The column of a benchtop machine needs its outer skin, 600 a year. It rises 70 mm with the head; mains parts stand inside, in a fixed, earthed steel column (x ±127.5, y 6 to 80, up to z 119) that keeps them covered when the skin is up. Datum: middle plane, column front y = 0 (backward positive), bench, head down.

- Chassis: front face y 35, four 3.4 mm holes at x ±76, z 136 and 201.
- A beam parks across the full width, back to y 25.65 at its screw heads, from z 126 to 214.
- Two arms pass out forward at x ±110 to ±136, z 215 to 259.5. Their covers start at y 0; each cover's foot needs holding from inside at x ±137.4, z 226.
- A lid's rear edge rests at z 259.5, 0.5 mm ahead of the front.
- A 10 mm dial shaft, which turns but does not rise, leaves on the right at y 62, z 42.
- The console's seam rises from z 266.5 in front to 321 at y 84, where a flat panel closes the back.
- The base ends at z 21.

It bears only knocks and key presses.

So many ledges, openings and fixings in one skin favour a moulding, though 600 a year makes the mould dear. Flame-retardant ABS suits the mains inside. The wall is 2.4 mm, and all but one slot draws toward the front with 0.6° of draft.

A recess 26.5 mm deep, from z 124 to 217, takes the parked beam with 0.85 mm behind its screw heads. Four bosses reach from its back wall to the chassis at y 35 and take tapping screws through the chassis' holes.

The shaft stays behind when the shell rises, so its slot is open at the bottom. It is 13 mm wide and needs the mould's one slide. Both side walls are thickened to 3.6 mm up to z 82.

Windows let the arms out. In each, a tab carries a peg 4 mm long that holds the cover's foot outward. Four small tabs on the front carry the lid's edge at z 259.5. Top and back are left open for console and panel.

The model, in build123d:

```python
"""Shell."""

import math
from functools import cache
from build123d import *

WALL = 2.4
DRAFT = math.tan(math.radians(0.6))
PILOT, BOSS_D = 2.3, 6.0  # for 2.9 mm tapping screws
SIDES = (-1, 1)
WIDTH, COLUMN_D, SHELL_BOTTOM, SKIRT_WALL, SKIRT_H = 286, 84, 22, 3.6, 60
SHELL_X = WIDTH / 2 - COLUMN_D * DRAFT
RECESS_D, RECESS_LOW, RECESS_HIGH = 26.5, 124, 217
SEAM_FRONT = 266.5
SEAM_BACK = 321
SHAFT_Y, DIAL_Z = 62, 42  # the dial shaft's axis
CHASSIS_X = 110
WEB_Y = 35
SHELL_SCREWS = [(s * 76, z) for s in SIDES for z in (136, 201)]
ARM_IN = CHASSIS_X
ARM_OUT = 139.6
ARM_LOW = 215
LEDGE = 259.5
COVER_INSIDE = ARM_OUT - 2.1
COVER_PEG, COVER_PEG_Z, COVER_PEG_L = (1.8, 8), 226, 4  # a peg in each arm's window holds the foot of the cover out
COVER_PEG_X = COVER_INSIDE - 0.1 - COVER_PEG[0] / 2
LID_TAB_X = (-66, -22, 22, 66)
X, Y, Z = Vector(1, 0, 0), Vector(0, 1, 0), Vector(0, 0, 1)
ADD, CUT, KEEP = Mode.ADD, Mode.SUBTRACT, Mode.INTERSECT
STANDING = (Align.CENTER, Align.CENTER, Align.MIN)


def at(point, way=Z, x=None):
    """A place whose z points along way."""
    return Location(Plane(point, x if x is not None else Y if abs(way.X) > 0.9 else X, way))


def across(y):
    """An upright sketch plane at y, drawn in x and z; it extrudes toward the front."""
    return Plane.XZ.offset(-y)


def prism(plane, outline, length, mode=ADD, r=0):
    with BuildSketch(plane) as sketch:
        Polygon(*outline, align=None)
        if r:
            fillet(sketch.vertices(), r)
    extrude(sketch.sketch, length, dir=plane.z_dir, mode=mode)


def pad(plane, centres, size, length, r, mode=ADD):
    """Rounded rectangles, extruded."""
    with BuildSketch(plane) as sketch:
        with Locations(*centres):
            if 2 * r < min(size):
                RectangleRounded(*size, r)
            else:
                SlotOverall(max(size), min(size), rotation=90 * (size[1] > size[0]))
    extrude(sketch.sketch, length, dir=plane.z_dir, mode=mode)


def drafted(plane, centre, size, length, r=0, mode=ADD, slope=DRAFT, edge=0):
    """A block that narrows with draft as it leaves the plane; edge rounds its far end."""
    ends = []
    for offset in (0, length):
        shrink = slope * abs(offset)
        with BuildSketch(plane.offset(offset)) as sketch:
            with Locations(centre):
                if r:
                    RectangleRounded(size[0] - 2 * shrink, size[1] - 2 * shrink, r)
                else:
                    Rectangle(size[0] - 2 * shrink, size[1] - 2 * shrink)
        ends.append(sketch.sketch.face())
    block = loft(ends, ruled=True, mode=Mode.PRIVATE)
    add(block.fillet(edge, block.faces().sort_by_distance(ends[1].center())[0].edges()) if edge else block, mode=mode)


def bosses(d, points, way, height, mode=ADD):
    """Round moulded posts, or cored holes, with draft."""
    with Locations(*[at(point, way) for point in points]):
        Cone(d / 2, d / 2 - 1.5 * DRAFT * height, height, align=STANDING, mode=mode)


def shell_side(wall):
    """The shell's side view, or with wall that of the room in it."""
    rise, top = DRAFT * RECESS_D, 400 if wall else None
    front = [(wall, RECESS_HIGH + rise + wall), (RECESS_D + wall, RECESS_HIGH + wall), (RECESS_D + wall, RECESS_LOW - wall), (wall, RECESS_LOW - rise - wall)]
    if wall:
        return [(100, 0), (100, top), (wall, top), *front, (wall, 0)]
    return [(COLUMN_D, SHELL_BOTTOM), (COLUMN_D, SEAM_BACK), (0, SEAM_FRONT), *front, (0, SHELL_BOTTOM + DRAFT * COLUMN_D)]


def shell_plan(wall, y0, y1):
    return [(s * (SHELL_X - wall + DRAFT * y), y) for s, y in ((-1, y0), (1, y0), (1, y1), (-1, y1))]


@cache
def shell_body():
    with BuildPart() as shell:
        prism(Plane.XY, shell_plan(0, 0, COLUMN_D), 400)
        fillet(shell.edges().filter_by(Axis.Z).group_by(Axis.Y)[0], 2.5)
        prism(Plane.YZ.offset(-WIDTH), shell_side(0), 2 * WIDTH, KEEP)
        for x in LID_TAB_X:
            drafted(across(0), (x, LEDGE - 2), (3, 4), 4)
    return shell.part


def dial_slot(mode, depth=6):
    pad(Plane.YZ.offset(SHELL_X - WALL - 1), [(SHAFT_Y, DIAL_Z - 14)], (13, 41), depth, 6.5, mode)


with BuildPart() as room:
    prism(Plane.YZ.offset(-WIDTH), shell_side(WALL), 2 * WIDTH, r=1)
    for s in SIDES:  # windows for the arms
        drafted(across(40), (s * (ARM_IN + 17.3), (ARM_LOW + LEDGE) / 2), (40, LEDGE - ARM_LOW + 1.5), 42)
    prism(Plane.XY, shell_plan(WALL, -5, 100), 400, KEEP)
    for s in SIDES:  # both side walls are thicker at the skirt; the right one has the dial shaft's slot
        drafted(across(0), (s * (SHELL_X - SKIRT_WALL + 5), SHELL_BOTTOM), (10, 2 * SKIRT_H), -100, mode=CUT)
with BuildPart() as shell:
    add(shell_body())
    add(room.part, mode=CUT)
    # Bosses for the chassis and the slot for the dial shaft
    bosses(BOSS_D + 0.3, [(x, RECESS_D + WALL, z) for x, z in SHELL_SCREWS], Y, WEB_Y - RECESS_D - WALL)
    bosses(PILOT + 0.1, [(x, WEB_Y, z) for x, z in SHELL_SCREWS], -Y, 7.2, CUT)
    dial_slot(CUT)
    for s in SIDES:  # a tab in each arm's window carries the peg for the cover
        drafted(across(0), (s * (COVER_PEG_X + 1.6), COVER_PEG_Z), (5.6, COVER_PEG[1] + 2), -WALL)
        drafted(across(0), (s * COVER_PEG_X, COVER_PEG_Z), COVER_PEG, COVER_PEG_L, edge=0.6)

result = shell.part
```
